Please draw the support that holds two cable clamps above a robot's turning body. The first clamp grips a 30 mm bundle exactly on the turning axis, and the bundle then arches over to the second.

Take the first clamp's centre as zero, with y to the rear and z up. The second clamp is at y 160, z 0. Each is fixed by two M6 screws, 41 mm either side of its centre in y. The body offers two M8 threads on bosses, at y −52.0, z −65.6 and at y −78.6, z −13.2. The boss faces and the clamps' feet lie in one vertical plane, on the same side of your part.

Allow 50 N in any direction at each clamp, for weight and jerks. Indoors, with dust and splashes; 300 a year.

Since bosses and clamp feet share one plane, a flat plate does the job and needs no bend. It is laser-cut from 4.76 mm S235 with all six holes in the same pass, then powder coated.

The outline follows the load. Rounded ends of 14 mm radius surround the two M8 holes. From there the plate narrows through a hollow of 40 mm radius into a beam that carries the clamps and ends just past the last M6 hole.

The weakest place is beside the bosses, where the plate is about 90 mm across. Sideways jerks of 50 N at both clamps act 205 and 62 mm away: 13.3 N m on 90 x 4.76² / 6 = 340 mm³, or 39 MPa. That is far below S235's yield.

The holes have normal clearance, 9 mm for M8 and 6.6 for M6, so the first clamp can be centred on the axis before tightening.

CAD program (build123d, mm):

```python
"""Cable arm, drawn flat: x is the brief's y, y is the brief's z plus 700, and z runs through the plate. Bosses and clamps bear on the face at z = 4.76."""

import math
from collections import namedtuple
from build123d import *

SHOULDER = (-200, 592)  # centre of the circle on which the two M8 holes lie: x, y
LEAD = 0.5  # lead-in chamfer of turned edges and bores
RING_LEAD, RING_SLOPE = 3, 20  # of bores that an O-ring enters: depth, degrees
CLEAR = {3: 3.4, 4: 4.5, 5: 5.5, 6: 6.6, 8: 9, 10: 11, 12: 13.5, 16: 17.5}  # ISO 273
WAYS = {"+X": (1, 0, 0), "-X": (-1, 0, 0), "+Y": (0, 1, 0), "-Y": (0, -1, 0), "+Z": (0, 0, 1), "-Z": (0, 0, -1)}


def polar(radius, angle, centre=(0, 0)):
    return (centre[0] + radius * math.cos(math.radians(angle)), centre[1] + radius * math.sin(math.radians(angle)))


def both(*sizes):
    return sorted(sign * size for size in sizes for sign in (-1, 1))


def outline(corners):
    """A face bounded, anticlockwise, by corners (u, v) and by arcs (centre u, centre v, radius; negative if hollow) with their tangents."""
    if len(corners) == 1:
        return Pos(*corners[0][:2]) * Face(Wire.make_circle(corners[0][2]))
    rounds = [(Vector(*c[:2]), c[2] if len(c) > 2 else 0) for c in corners]
    pairs = list(zip(rounds, rounds[1:] + rounds[:1]))
    normals = [(b - a).normalized().rotate(Axis.Z, -math.degrees(math.acos((r - s) / (b - a).length))) for (a, r), (b, s) in pairs]
    edges = []
    for k, ((a, r), (b, s)) in enumerate(pairs):
        before, after = normals[k - 1], normals[k]
        if r:
            edges.append(Edge.make_tangent_arc(a + before * r, before.rotate(Axis.Z, 90), a + after * r))
        edges.append(Edge.make_line(a + after * r, b + after * s))
    return Face(Wire(edges))


def prism(plane, corners, start, end):
    return plane.location * Pos(0, 0, start) * Solid.extrude(outline(corners), (0, 0, end - start))


def facing(way, level, corners, depth=30):
    """What a cutter takes off above a flat seat."""
    plane, sign = {"X": Plane.YZ, "Y": Plane.XZ, "Z": Plane.XY}[way[1]], -1 if way[1] == "Y" else 1
    return prism(plane, corners, *sorted((sign * level, sign * (level + depth * (1 if way[0] == "+" else -1)))))


def chamfered(profile, size=LEAD):
    """A half section with its outer square corners broken."""
    points = []
    for k, corner in enumerate(profile):
        here = Vector(*corner)
        into, onward = here - Vector(*profile[k - 1]), Vector(*profile[(k + 1) % len(profile)]) - here
        if corner[0] and into.normalized().cross(onward.normalized()).Z > 0.99 and min(into.length, onward.length) > 2.1 * size:
            points += [tuple(here - into.normalized() * size)[:2], tuple(here + onward.normalized() * size)[:2]]
        else:
            points.append(corner)
    return points


def section(profile, size=LEAD):
    return Plane.XZ * outline(chamfered(profile, size) if size else profile)


Holes = namedtuple("Holes", "kind d way level spots depth pitch ring", defaults=[0, False])  # way: out of the face, which lies at level; spots: the other two coordinates


def clearance(thread, way, level, spots, depth):
    return Holes("drill", CLEAR[thread], way, level, spots, depth)


def mouths(way, level, spots):
    k = "XYZ".index(way[1])
    return [Plane((*spot[:k], level, *spot[k:]), z_dir=WAYS[way]).location for spot in spots]


def cutters(features):
    """What a list of hole features takes out. A blind thread has three pitches of tap drill below it, and a reamed hole a run-out."""
    solids = []
    for hole in features:
        r, deep = hole.d / 2, hole.depth
        if hole.kind == "slot":
            solids.append(facing(hole.way, hole.level, [(*end, r) for end in hole.spots], -deep))
            continue
        profile = [(0, -deep), (r, -deep), (r, 0), (0, 0)]
        if hole.kind == "tap":
            core, end = r - hole.pitch / 2, deep + 3 * hole.pitch
            profile = [(0, -end), (core, -end), (core, -deep), *profile[1:]]
        elif hole.kind == "bore":
            profile[2:3] = [(r, -RING_LEAD), (r + RING_LEAD * math.tan(math.radians(RING_SLOPE)), 0)] if hole.ring else [(r, -LEAD), (r + LEAD, 0)]
        elif hole.kind == "ream":
            profile[:2] = [(0, -deep - 2), (r - 0.1, -deep - 2), (r - 0.1, -deep - 1), (r, -deep - 1)]
        elif hole.kind == "mark":
            profile[0] = (0, -deep - 0.6 * r)
        elif hole.kind == "countersink":
            profile = [(0, -r), (r, 0), (0, 0)]
        tool = Solid.revolve(section(profile, 0), 360, Axis.Z)
        solids += [place * tool for place in mouths(hole.way, hole.level, hole.spots)]
    return solids


def cut_holes(features):
    for feature in features:
        add(cutters([feature]), mode=Mode.SUBTRACT)


HOLDER_PITCH = 82
CABLE_ARM_SCREWS = [polar(154, angle, SHOULDER) for angle in (16, 38)]
TWIST_TOP = 700
ARCH_W = 160
CABLE_ARM = [(*CABLE_ARM_SCREWS[0], 14), (40, TWIST_TOP - 66, -40), (ARCH_W + 44, TWIST_TOP - 10, 8), (ARCH_W + 44, TWIST_TOP + 10, 8), (-44, TWIST_TOP + 20, 14), (*CABLE_ARM_SCREWS[1], 14)]
CABLE_ARM_T = 4.76
CABLE_ARM_HOLES = [clearance(8, "+Z", CABLE_ARM_T, CABLE_ARM_SCREWS, CABLE_ARM_T),
                   clearance(6, "+Z", CABLE_ARM_T, [(y + u, TWIST_TOP) for y in (0, ARCH_W) for u in both(HOLDER_PITCH / 2)], CABLE_ARM_T)]
corners = CABLE_ARM
start = 0
end = CABLE_ARM_T
holes = CABLE_ARM_HOLES

with BuildPart() as piece:
    with BuildSketch(Plane.XY.offset(start)):
        add(outline(corners))
    extrude(amount=end - start)
    cut_holes(holes)

result = piece.part
```
